- Spaces a track idler's bearing from the side plate along which its axle slides for tensioning.
- Datum: the bearing's outer side face, measured outwards along the axle.
- Axle: Ø11.97, passes through.
- Bearing: 6201; only its inner ring, Ø18.4 outside, may be touched.
- Side plate: inner face at 26 mm. It is aluminium, yields near 190 MPa, and has a slot 10.2 wide along the travel.
- Tension fork: 5 mm thick, from 18 to 23 mm, with a slot 16.1 wide. It pushes sideways with up to 0.7 kN.
- An M6 bolt in the axle's end clamps plate, sleeve and inner ring with about 9 kN.
- Wet soil. 400 a year.

The clamp load decides the shape. A plain 16 mm sleeve would bear on the slotted plate with only about 41 mm². At 9 kN that is 220 MPa, and the aluminium would yield. A 20 mm flange raises the area to about 110 mm² and lowers the pressure to 82 MPa.

The flange is 2.5 mm thick and so begins at 23.5 mm, half a millimetre outside the fork. The rest stays at 16 mm, which fits the fork's slot and lies within the bearing's inner ring. The fork's pressure, 700/(5 × 16) = 9 MPa, is slight. The 12.2 mm bore slides over the axle.

It is turned in one clamping from free-cutting steel bar, which suits 400 small round pieces a year, and zinc plated against the wet.

The model, in build123d:

```python
"""Slide sleeve. ."""

from build123d import *

WHEEL_BEARING = (12, 32, 10)
WHEEL_SEAT = 11
FRAME_SPAN = 94
AXLE_COLLAR = 16
SLEEVE_BORE, SLIDE_FLANGE = 12.2, (20, 2.5)  # the front axle's sleeves have a flange, which bridges the frame's slot
SLEEVE_L = FRAME_SPAN / 2 - WHEEL_SEAT - WHEEL_BEARING[2]


def outline(radius, *corners):
    """A polygon with round corners; a corner's third number is a radius of its own."""
    with BuildSketch() as shape:
        with BuildLine():
            FilletPolyline(*(c[:2] for c in corners), radius=[c[2] if len(c) > 2 else radius for c in corners], close=True)
        make_face()
    return shape.sketch


def stepped(*steps):
    """Half section of a turned piece, from its (diameter, from, to) lengths; drawn on Plane.XZ."""
    rim = [(d / 2, z) for d, a, b in steps for z in (a, b)]
    return outline(0, (0, steps[0][1]), *rim, (0, steps[-1][2]))


flange, thick = SLIDE_FLANGE
with BuildPart() as sleeve:
    with BuildSketch(Plane.XZ):
        add(stepped((AXLE_COLLAR, 0, SLEEVE_L - thick), (flange, SLEEVE_L - thick, SLEEVE_L)))
    revolve(axis=Axis.Z)
    Hole(SLEEVE_BORE / 2)

result = sleeve.part
```
